- Passes the drive from a pinion to the left rear wheel of a pool robot, in both directions.
- Datum: the wheel's axis; axial zero where this gear's teeth begin, positive away from the robot.
- Pinion: 16 teeth, module 1.5, 20 degrees, 24 mm off the axis, from −1 to 7 axially. It comes from the robot's side. Reduction 3 to 1.
- Wheel: a 20 mm hub from 8 outward. Nine inward teeth, 2.4 mm thick, run from radius 40 to a rim at about 43.9, starting at 12.1 axially. From 18.5 outward the wheel's ribs fill the room.
- Chassis: a ring of radius 38 to 40.3 ends at −0.3.
- Torque: at the motor's rated load 2.2 N m forward, when both rear wheels share the drive, and 4.3 N m in reverse, when the left one drives alone; 7.2 N m in a stall.
- It runs at 37 rpm for 2.5 hours at a time, in sandy, chlorinated water without grease.
- Quantity: 30,000 a year.

A 3 to 1 reduction from 16 teeth on 24 mm centres means 48 internal teeth. They open toward the robot, where the pinion enters, and a 2.5 mm web closes the far side. The web leads to a sleeve that centres the gear on the wheel's hub.

In a stall the teeth see 7.2 N m / 36 mm = 200 N. On the tip of one tooth, 2.9 mm high, 4 mm thick at the root and engaged over 7 mm, that is about 31 MPa. Acetal takes this and runs wet without grease. It is injection moulded, with 0.4 mm radii at the tooth roots.

Three pairs of dogs each hold one wheel tooth between them, with about 0.7 mm of play, so the wheel slips on by hand and is driven both ways. Each dog is 3 mm thick and 9 mm long radially. With the stall shared by three, the bending stress at the web is about 19 MPa.

The model, in build123d:

```python
"""Ring gear. Pairs of dogs hold teeth of the left wheel between them."""

import math
from build123d import *

DRAFT = 0.6
HUB_D = 20
WET_MODULE = 1.5
RING_TEETH = 48
FACE = 8
WET_BACKLASH = 0.15
RATCHET_T = 2.4
RATCHET_Z = 13.6
DOGS, DOG_R, DOG_T, DOG_TOP, DOG_PLAY = 3, (34, 43), 3, 18, 0.6
RING_WEB, TOOTH_COVE = 2.5, 0.4  # the cove lies at the roots of the ring's teeth, and where they meet its web


def tan(degrees):
    return math.tan(math.radians(degrees))


def polar(r, degrees, centre=(0, 0)):
    return centre[0] + r * math.cos(math.radians(degrees)), centre[1] + r * math.sin(math.radians(degrees))


def rect(x0, x1, y0, y1, r=0):
    return [(x0, y0, r), (x1, y0, r), (x1, y1, r), (x0, y1, r)]


def inset(corners, by):
    """The counter-clockwise outline (u, v, radius) with each side moved inward."""
    points, out = [Vector(*c[:2]) for c in corners], []
    for k, c in enumerate(corners):
        a, b = (points[k] - points[k - 1]).normalized(), (points[(k + 1) % len(points)] - points[k]).normalized()
        p = points[k] + Vector(-a.Y - b.Y, a.X + b.X) * (by / (1 + a.dot(b)))
        r = c[2] if len(c) > 2 else 0
        out.append((p.X, p.Y, max(r - math.copysign(1, a.cross(b).Z) * by, 0.3) if r else 0))
    return out


def sketch(corners, plane=Plane.XY):
    """A face through corners (u, v) or (u, v, radius)."""
    points, turns = [Vector(*c[:2]) for c in corners], []
    for k, c in enumerate(corners):
        p, r = points[k], c[2] if len(c) > 2 else 0
        a, b = (points[k - 1] - p).normalized(), (points[(k + 1) % len(points)] - p).normalized()
        half = math.acos(max(a.dot(b), -1)) / 2
        turns.append((p + a * (r / math.tan(half)), p + (a + b).normalized() * (r / math.sin(half) - r), p + b * (r / math.tan(half))) if r else (p,))
    edges = []
    for turn, following in zip(turns, turns[1:] + turns[:1]):
        edges += [Edge.make_three_point_arc(*turn)] if len(turn) > 1 else []
        edges.append(Edge.make_line(turn[-1], following[0]))
    return plane * Face(Wire(edges))


def lofted(faces, ruled=True):
    return Solid.make_loft([f.outer_wire() for f in faces], ruled)


def prism(corners, start, end, draft=0, plane=Plane.XY, true_at=None):
    """The outline drawn from start to end along the plane's normal, narrowing by draft; it has its size at start, or at true_at."""
    if not draft:
        return Solid.extrude(sketch(corners, plane.offset(start)), plane.z_dir * (end - start))
    zero, way = start if true_at is None else true_at, math.copysign(1, end - start)
    return lofted([sketch(inset(corners, (at - zero) * way * tan(draft)), plane.offset(at)) for at in (start, end)])


def cut(*solids):
    add([s for shape in solids for s in shape.solids()], mode=Mode.SUBTRACT)


def grow(*solids):
    add([s for shape in solids for s in shape.solids()])


def creases(shape, hollow, where=None, least=30):
    """The shape's inside corners, or its outside ones: the edges at which its faces turn by more than least degrees, and whose middle lies where it says."""
    sides, found = {}, ShapeList()
    for face in shape.faces():
        for edge in face.edges():
            sides.setdefault(edge, []).append(face)
    for edge, faces in sides.items():
        if where is None or where(edge @ 0.5):
            a, b = (face.normal_at(edge @ 0.5) for face in (faces[0], faces[-1]))
            if a.get_angle(b) > least and (a.cross(b).dot(edge % 0.5) < 0) == hollow:
                found.append(edge)
    return found


def rounded(shape, radius, where=None, least=30):
    """The shape with a radius on its outside corners."""
    return shape.solid().fillet(radius, creases(shape, False, where, least))


def gear_sketch(teeth, module, backlash, tip=1.0, root=1.25, turn=0):
    """Involute teeth, 20 degrees; the first stands at turn."""
    pitch = module * teeth / 2
    base, low, high = pitch * math.cos(math.radians(20)), pitch - root * module, pitch + tip * module
    involute = lambda r: math.tan(a := math.acos(min(base / r, 1))) - a
    half = lambda r: math.degrees(math.pi / (2 * teeth) - backlash / (2 * pitch) + involute(pitch) - involute(r))
    start, edges = max(base, low), []
    for k in range(teeth):
        middle = turn + 360 * k / teeth
        up, down = ([polar(r, middle + s * half(r)) for r in (start, (start + high) / 2, high)] for s in (-1, 1))
        feet = [polar(low, middle - half(low)), polar(low, middle + half(low)), polar(low, middle + 360 / teeth - half(low))]
        edges += [Edge.make_three_point_arc(*up), Edge.make_line(up[-1], down[-1]), Edge.make_three_point_arc(*down), Edge.make_line(*feet[1:])]
        if start > low:
            edges += [Edge.make_line(feet[0], up[0]), Edge.make_line(down[0], feet[1])]
    return Face(Wire(edges))


def ring_gear(fittings):
    """z = 0 where the teeth begin."""
    outer, back = RING_TEETH * WET_MODULE / 2 + 5, FACE + RING_WEB
    with BuildPart() as ring:
        with BuildSketch(Plane.XZ):
            add(sketch([(12, 0), (outer + 0.1, 0), (outer - 0.05, back, 1), (12.6, back, RING_WEB / 2), (12.5, DOG_TOP + 0.2), (HUB_D / 2 + 0.2, DOG_TOP + 0.2), (HUB_D / 2 + 0.1, FACE), (12, FACE)]))
        revolve(axis=Axis.Z)
        grow(*fittings)
        spaces = Solid.extrude(gear_sketch(RING_TEETH, WET_MODULE, -WET_BACKLASH, 1.25, 0.7), (0, 0, FACE))
        cut(rounded(spaces, TOOTH_COVE, lambda p: p.Z > 1))
    return ring.part


flanks = (-RATCHET_T / 2 - 0.1 - DOG_T, RATCHET_T / 2 + DOG_PLAY)
dogs = [prism(rect(*DOG_R, v, v + DOG_T), 0, DOG_TOP, DRAFT, true_at=RATCHET_Z) for v in flanks]

result = ring_gear([dog.rotate(Axis.Z, 360 * k / DOGS) for k in range(DOGS) for dog in dogs])
```
